In each wheel drive of a small rover, two 15 x 35 x 11 mm ball bearings share one 35 mm bore, and this part keeps their outer rings 8 mm apart. The rings' flat faces reach from 28.2 mm across to the outside, and a sleeve with a 29.2 mm collar turns with the axle between them. Side force from the tyre, about 140 N when the rover stands on only two wheels, passes along the bore through this part; forty a year are needed, in a space closed by a seal.

The part stands still and is only squeezed endwise, so a plain ring will do. I turn it from 6061 bar and tumble it; behind the seal it needs no coating.

The outside is 34.8 mm, which drops into the 35 mm bore without jamming. The 30 mm bore leaves 0.4 mm all round the turning collar and still rests fully on the outer rings' faces, clear of the bearings' seals. That leaves a 2.4 mm wall with 244 mm² of section, so 140 N gives 0.6 MPa.

Length is the size that matters. It is 8 mm, the same as the sleeve between the inner rings, because a difference would load the balls sideways when the bearings are closed up. Both ends are faced square to the bore.

CAD program (CadQuery, mm):

```python
"""Bearing spacer."""

import cadquery as cq

AXLE_BEARING = (15, 21.4, 35, 11)  # 6202: bore, inner ring, outside, width
SPACER_L = 8
SPACER_BORE = 30

spacer = (
    cq.Workplane("XY")
    .circle(AXLE_BEARING[2] / 2 - 0.1)
    .circle(SPACER_BORE / 2)
    .extrude(SPACER_L)
)

result = spacer
```
